- Carries two circuit boards on the column of a serving robot, facing a service hatch, so that a fitter can change either one.
- Datum: the plate's centre, x across, z up.
- Column: 30 mm wide, behind the plate, with three M5 bolts at x = 0, z = −134, −6 and 134.
- Driver board: 150 by 96 mm, centre at z = −68, M3 holes 140 by 86 apart.
- Controller board: 150 by 110 mm, centre at z = 64, M3 holes 140 by 100 apart.
- Both boards need 10 mm of air behind them.
- Two bars for tying the leads stand 28 mm off the plate's face, on posts 30 mm long from its back, at z = ±134, each held by M3 screws at x = ±82.
- Load: boards, leads, and a fitter pulling plugs. Dry, under covers.
- Needed: 150 a year.

A fitter working through a hatch can't hold nuts behind a plate, so every board screw needs a fixed thread. I use 2 mm 5052 sheet with twelve 4.2 mm holes for pressed-in standoffs: eight for the boards and four for the tie bars. Sheet of that thickness holds them, and bare aluminium is enough in a dry place. The boards' standoffs are now 10 mm long, measured from the back of the plate, and leave only 10 − 2 = 8 mm of air, 2 mm too little. They must be 12 mm long; their holes stay as they are.

The outline is 176 by 290 mm with 8 mm corners. That leaves 6 mm from the centres of the outermost standoff holes to the side edges and 11 mm to the top and bottom.

Three 5.5 mm holes on the centreline take the column bolts. The middle one falls in the 29 mm gap between the boards, and the other two lie beyond them, so no board covers a bolt. The tie bars do cover those two, so they go on after the bolts. The plate stays flat: the bolts spread over 268 mm, and the only real force is a hand on a plug. Laser cutting makes the whole outline in one pass, and only the standoff seats are drilled to size.

CAD program (CadQuery, mm):

```python
"""Electronics plate, drawn flat about its centre: y here is the brief's z, and the face at z = 0 lies on the column.

RACK_Z, DRIVER_Z and CONTROLLER_Z are heights above the floor.
"""

import cadquery as cq

LIGHT_T = 2
CLINCH = {3: (4.2, 6.3, 1.5), 4: (5.4, 7.9, 2), 5: (6.4, 8.7, 2), 6: (8.7, 11, 4)}  # hole, body and height of clinch nuts
CLEAR = {3: 3.4, 4: 4.5, 5: 5.5, 6: 6.6, 8: 9}
BOARD_INSET = 5
RACK, RACK_Z, RACK_BOLTS = (176, 290), 550, (-134, -6, 134)
TIE_BAR_Z = 134
TIE_POST_X = 82
DRIVER, DRIVER_Z = (150, 96), 482
CONTROLLER, CONTROLLER_Z = (150, 110), 614


def board_holes(size, y=0.0):
    return [(i * (size[0] / 2 - BOARD_INSET), y + j * (size[1] / 2 - BOARD_INSET)) for i in (1, -1) for j in (1, -1)]


RACK_STANDOFFS = board_holes(DRIVER, DRIVER_Z - RACK_Z) + board_holes(CONTROLLER, CONTROLLER_Z - RACK_Z)
TIE_POSTS = [(i * TIE_POST_X, j * TIE_BAR_Z) for i in (1, -1) for j in (1, -1)]

plate = (
    cq.Workplane("XY")
    .rect(*RACK)
    .extrude(LIGHT_T)
    .edges("|Z")
    .fillet(8)
    .faces(">Z")
    .workplane(origin=(0, 0, LIGHT_T))
    .pushPoints(RACK_STANDOFFS + TIE_POSTS)
    .hole(CLINCH[3][0])
    .pushPoints([(0, z) for z in RACK_BOLTS])
    .hole(CLEAR[5])
)

result = plate
```
